The 90 W motor of a cryopump runs in helium, and the case round its middle must hold up to 26 bar with a factor of two on yield and help the motor to shed heat into the room. The case spans 77 mm between the shoulders of two end pieces, each with a 94 mm spigot 8 mm long whose O-ring stands out to 95 mm before it is squeezed; the motor inside is 92 mm across. Four M6 bolts of stainless class A2-70 on a 111 mm circle run along the outside and draw the end pieces together against a gas force of 18 kN, weight should be low, and 400 cases are wanted a year.

A plain sleeve does this job, because the end pieces carry the seals and the bolts. It is turned from 6061-T6 tube, which is light and conducts the motor's heat well.

The bore is 94 mm to suit the spigots and leaves 1 mm round the motor for gas to pass. The outside is 102 mm, 1.5 mm clear of the bolts.

The 4 mm wall sees 2.6 MPa × 94 / (2 × 4) = 31 MPa, a ninth of the alloy's 276 MPa yield. It also gives the end pieces a firm seat. The gas pushes them off it, so the bolts must be tightened to more than 18 kN together, and with the gas out the seat bears all of that. After chamfering, each end face is 3 mm wide and has 933 mm². Even with all four bolts at their yield, 4 × 20.1 mm² × 450 MPa = 36 kN, it sees 39 MPa, a seventh of the alloy's yield.

Both mouths of the bore have a 1 mm chamfer. That opens them to 96 mm, wider than the free O-ring, so the ring is squeezed in gradually and not cut.

Black paint outside radiates more heat than bare aluminium. The bore stays bare for the seals.

The part in OpenSCAD (millimetres):

```openscad
// Motor barrel.

$fn = 192;

LEAD_IN = 1;
BARREL_D = 102;
BARREL_BORE = 94;
BARREL_L = 77;

// The wall's section, with a lead-in at both ends of the bore
rotate_extrude()
    polygon([
        [BARREL_BORE / 2 + LEAD_IN, 0],
        [BARREL_D / 2, 0],
        [BARREL_D / 2, BARREL_L],
        [BARREL_BORE / 2 + LEAD_IN, BARREL_L],
        [BARREL_BORE / 2, BARREL_L - LEAD_IN],
        [BARREL_BORE / 2, LEAD_IN]
    ]);
```
